You are designing the front half of the robot's right upper arm; a back half meets it on the plane through the shoulder's axis. Distances x are outward from the robot's centre, along that axis.

- Bearings: a bore of 10.3 at x 29.9 to 31.1 and one of 15.3 at x 55 to 56.7, its outer edge chamfered by 0.4. Both open in halves, and they must also hold the arm endways.
- Drive lever: a slit hub, 6 wide, centred at x 26.5 on a 10 mm seat. One of its V ridges, 0.35 high, falls on your half, 35 degrees above straight ahead.
- Forearm: hangs on a vertical axis at x 73. Its 21.7 bore starts 14.3 below the shoulder and a ring steadies the arm down to 30.3. A post of 4.6 crosses the arm 23.3 below.

Two 0.8 mm wires run through to the hand. Worst load: 67 N sideways, 78 below the shoulder. 200,000 a year.

Everything turns on the journal's root. The pull gives 67 × 78 = 5.2 N·m there. At 15 across and 11 inside the closed tube has a modulus of 235 mm³, so it sees 22 MPa, about half of what ABS bears. A fillet of 0.8 eases the step to the arm.

From the root the journal tapers to 10 for the inner bearing and the lever. Its wall is 2.2 there, which leaves a channel of 5.6 for the wires. A flange 18 across, just inside the outer bearing, keeps the arm from being pulled out. One V groove takes the lever's ridge.

Outside, a tube of 21.5 with a wall of 1.3 bends down and ends 30.8 below the axis. Three ribs in the elbow carry the journal's load into it. A post takes a screw from the back half, and a hole of 5 passes the forearm's post.

Injection moulded: split this way, the half leaves a two-plate mould without slides.

The part in CadQuery (millimetres):

```python
"""Right arm front. The shoulder's axis is the X axis, with the robot's centre at X = 0; outward is -X, the front is -Y and up is +Z."""

import math
import cadquery as cq

WALL = 1.3
DRAFT = 1.0
FAR = 60
PILOT_D = 1.9
PILOT_DEEP = 17
POST_D, SPIGOT = 4.6, 1.2
LIP, LIP_PLAY = 0.6, 0.08  # at each seam the inner half of one wall stands in a rebate of the other
LEVER_X = 26.5
DETENTS = (35, 145)
DETENT_H = 0.35
ARM_X = 73
ARM_D = 21.5
ELBOW_R = 11.5
CUFF_DROP = 14.3
JOURNAL_D = 10
JOURNAL_WALL = 2.2
HUB_W = 6
ROOT_D, ROOT_WALL, ROOT_FILLET, ROOT_CONE, ARM_RIB = 15, 2, 0.8, (33, 47), (55, 56.7)
ELBOW_RIBS = [[(57.6, 6.3), (65.5, 6.3)], [(57.6, -6.3), (66.6, -6.3)], [(60.8, -11.6), (68.4, -4.8)]]  # they carry the journal into the elbow
ARM_SCREW = (69.6, -3.4, SPIGOT)
STUB = 16.5
ARM_SEAM = (-90, -68, -13, 20)
CUFF_SCREW = (0, -9, SPIGOT)  # it passes through the upper arm

ARM_END = CUFF_DROP + STUB
BEND = ARM_X - ELBOW_R


def add_elbow(journal, r, length):
    """The front half of the elbow and stub, joined to the journal."""
    elbow = (
        cq.Workplane("YZ", origin=(-BEND, 0, 0))
        .moveTo(0, r).threePointArc((-r, 0), (0, -r)).close()
        .revolve(90, (0, -ELBOW_R), (-1, -ELBOW_R))
    )
    stub = (
        cq.Workplane("XY", origin=(-ARM_X, 0, -ELBOW_R))
        .moveTo(-r, 0).threePointArc((0, -r), (r, 0)).close()
        .extrude(-length)
    )
    return journal.union(elbow).union(stub)


def rib(line):
    """An elbow rib, 1.1 wide at y = 1 and thicker towards the front."""
    (x0, z0), (x1, z1) = line
    grow = 2 * 13 * math.tan(math.radians(0.5))
    plane = cq.Plane(
        origin=(-(x0 + x1) / 2, -12, (z0 + z1) / 2),
        xDir=(x0 - x1, 0, z1 - z0),
        normal=(0, 1, 0),
    )
    return (
        cq.Workplane(plane)
        .rect(math.hypot(x1 - x0, z1 - z0) + grow, 1.1 + grow)
        .extrude(13, taper=0.5)
    )


# Journal, elbow and stub of the right upper arm
r = ARM_D / 2
start = LEVER_X - HUB_W / 2
thin, root = JOURNAL_D / 2, ROOT_D / 2
step, inner = ARM_RIB[1] + 0.25, ARM_RIB[0] - 0.25
slope = math.atan2(0.15, r - root)
trim = ROOT_FILLET * math.tan((math.pi / 2 - slope) / 2)
journal = (
    cq.Workplane("XZ")
    .moveTo(-start, 0)
    .lineTo(-start, thin)
    .lineTo(-ROOT_CONE[0], thin)
    .lineTo(-ROOT_CONE[1], root)
    .lineTo(-(inner - 1.6), root)
    .lineTo(-(inner - 1.55), root + 1.5)
    .lineTo(-(inner - 0.05), root + 1.5)
    .lineTo(-inner, root)
    .lineTo(-(step - trim), root)
    .tangentArcPoint((-(step + trim * math.sin(slope)), root + trim * math.cos(slope)), relative=False)
    .lineTo(-(step + 0.15), r)
    .lineTo(-BEND, r)
    .lineTo(-BEND, 0)
    .close()
    .revolve(180, (0, 0), (1, 0))
)
body = add_elbow(journal, r, ARM_END - ELBOW_R)

# The room inside it
room_r = r - WALL
room_start = start - 8 * WALL
room_thin, room_root = thin - JOURNAL_WALL, root - ROOT_WALL
room_step = step + 1.5 * WALL
room = (
    cq.Workplane("XZ")
    .moveTo(-room_start, 0)
    .lineTo(-room_start, room_thin)
    .lineTo(-ROOT_CONE[0], room_thin)
    .lineTo(-ROOT_CONE[1], room_root)
    .lineTo(-room_step, room_root)
    .lineTo(-(room_step + 0.15), room_r)
    .lineTo(-BEND, room_r)
    .lineTo(-BEND, 0)
    .close()
    .revolve(180, (0, 0), (1, 0))
)
room = add_elbow(room, room_r, ARM_END - ELBOW_R + 8 * WALL)

# Screw post with its pilot hole
x, z, y = -ARM_SCREW[0], ARM_SCREW[1], ARM_SCREW[2]
widen = math.tan(math.radians(0.5))
forward = cq.Vector(0, -1, 0)
pilot = cq.Workplane(obj=cq.Solid.makeCone(
    PILOT_D / 2, PILOT_D / 2 - (PILOT_DEEP + 1) * widen, PILOT_DEEP + 1, cq.Vector(x, y + 1, z), forward
))
post = cq.Workplane(obj=cq.Solid.makeCone(
    POST_D / 2, POST_D / 2 + FAR * widen, FAR, cq.Vector(x, y, z), forward
)).cut(pilot)

# Hollow the half shell, leaving the ribs and the post standing
for line in ELBOW_RIBS:
    room = room.cut(rib(line))
body = body.cut(room.cut(post))

# Drafted ends
x0, x1, z0, z1 = HUB_W / 2 - LEVER_X, -100, -ARM_END, FAR
body = body.intersect(
    cq.Workplane("XZ", origin=((x0 + x1) / 2, 2, (z0 + z1) / 2))
    .rect(x0 - x1, z1 - z0)
    .extrude(17, taper=DRAFT)
)

# Grooves in the journal for the V ridges in a lever's hub
more = 0.04
tip, half = JOURNAL_D / 2 - DETENT_H - more, math.tan(math.radians(50))
groove = (
    cq.Workplane("YZ", origin=(-LEVER_X - HUB_W / 2 - 4 * more, 0, 0))
    .polyline([(tip, 0), (tip + 1, half), (tip + 1, -half)]).close()
    .extrude(HUB_W + 8 * more)
)
for angle in DETENTS:
    body = body.cut(groove.rotate((0, 0, 0), (1, 0, 0), angle))

# Passage for the cuff's screw post
body = body.cut(
    cq.Workplane("XZ", origin=(-ARM_X, -5, CUFF_SCREW[1] - CUFF_DROP))
    .circle((POST_D + 0.4) / 2)
    .extrude(FAR - 5)
)

# The rebate for the back half's lip, round the outside of the elbow
outer_r = ELBOW_R + r - (WALL - LIP_PLAY) / 2
inner_r = ELBOW_R + r - (WALL + 0.3)
end_x = ARM_SEAM[1] + 0.2 + BEND
end_z = ARM_SEAM[2] - 0.2 + ELBOW_R
diagonal = math.sqrt(0.5)
body = body.cut(
    cq.Workplane("XZ", origin=(-BEND, 0.2, -ELBOW_R))
    .moveTo(end_x, math.sqrt(outer_r**2 - end_x**2))
    .threePointArc((-outer_r * diagonal, outer_r * diagonal), (-outer_r, 0))
    .lineTo(-outer_r, end_z)
    .lineTo(-inner_r, end_z)
    .lineTo(-inner_r, 0)
    .threePointArc((-inner_r * diagonal, inner_r * diagonal), (end_x, math.sqrt(inner_r**2 - end_x**2)))
    .close()
    .extrude(LIP + 0.3)
)

# The post's spigot stands out past the parting plane
spigot = post.intersect(
    cq.Workplane("XY", origin=(x, 0, z)).box(10, 10, 10, centered=(True, False, True))
)
result = body.union(spigot, clean=False)
```
